After each vial a sampling needle is dipped here and washed outside with fresh liquid.

Datum: needle axis, z = 0 on the deck, x toward the deck's outer edge.
- Needle: 2.5 mm; tip at z = 12 when lowered, z = 73 when it swings across. A full vial wets it up to 39 mm above the tip.
- Feed: 5 ml per wash at 60 ml/min, through an M5 fitting with 6 mm of thread.
- Drain: by gravity through an M5 fitting with 4.5 mm of thread and a 4 mm bore hose, to a jar whose lid lies 8 mm below the deck. Both fittings face +x and seal on a ring.
- Deck holes for M3 at x = 4.5, y = ±9.
- Room: a turning rack passes 19 mm from the needle axis, and another cup's wall stands 18 mm away. When the needle is lowered, the clamp that holds it comes down to z = 66.

Liquids are water and alcohols. Make 150 a year.

The needle must be washed higher than the sample wetted it, with liquid that is really renewed. So fresh liquid enters at the bottom of a narrow well, rises past the needle and spills into a second well that drains.

The cup is turned from 28 mm acetal bar, which stands water and alcohols and takes threads. It is 61 mm high, so the swinging tip clears it by 12 mm, and the lowered clamp by 5 mm.

The wash well is 8 mm wide and goes down to z = 4. It overflows at z = 55, which wets 43 mm of needle against the 39 mm needed. It holds about 2.4 ml round the needle, so 5 ml changes it twice.

The spill well is 6 mm wide, beyond a 2 mm partition, with its outlet at z = 38 for a good fall. A 22 mm bowl, 6 mm deep, joins both wells. A flat milled on the outer side gives the fittings' rings a plane seat.

The model, in CadQuery:

```python
"""Rinse cup. Its origin is the cup's own axis on the deck; the needle axis lies at x = -4.5."""

import cadquery as cq

PITCH = {3: 0.5, 4: 0.7, 5: 0.8, 6: 1, 8: 1.25}

CUP_D, CUP_H, CUP_FLAT, CUP_BOWL = 28, 61, 13, (22, 6)  # fresh liquid rises in one well and spills into the other, which drains
CUP_WELL, CUP_SPILL, CUP_OFFSET, CUP_FEED, CUP_DRAIN, CUP_SCREWS = 8, 6, 4.5, 7, 38, [(0, -9), (0, 9)]
FITTING_THREAD = 6

CUP_WELLS = (-CUP_OFFSET, CUP_FEED, CUP_WELL), (CUP_OFFSET, CUP_DRAIN, CUP_SPILL)

top = cq.Workplane("XY", origin=(0, 0, CUP_H))
bottom = cq.Workplane("XY")
beyond_flat = cq.Workplane("YZ", origin=(CUP_FLAT, 0, 0)).rect(2 * CUP_D, 3 * CUP_H).extrude(CUP_D)

cup = (
    cq.Workplane("XY")
    .circle(CUP_D / 2)
    .extrude(CUP_H)
    .faces("<Z or >Z")
    .edges()
    .chamfer(0.5)
    .cut(beyond_flat)
    .copyWorkplane(top)
    .circle(CUP_BOWL[0] / 2)
    .cutBlind(-CUP_BOWL[1])
)

for x, z, d in CUP_WELLS:
    side = cq.Workplane("YZ", origin=(CUP_FLAT, 0, z))
    cup = (
        cup.copyWorkplane(top)
        .pushPoints([(x, 0)])
        .circle(d / 2)
        .cutBlind(-(CUP_H - z + 3))
        .copyWorkplane(side)
        .circle(5 / 2)
        .cutBlind(-(FITTING_THREAD + 2))
        .copyWorkplane(side)
        .circle((5 - PITCH[5]) / 2)
        .cutBlind(-(CUP_FLAT - x))
    )

# A blind thread, drilled three pitches deeper.
for d, depth in [(3, 8), (3 - PITCH[3], 8 + 3 * PITCH[3])]:
    cup = cup.copyWorkplane(bottom).pushPoints(CUP_SCREWS).circle(d / 2).cutBlind(depth)

result = cup
```
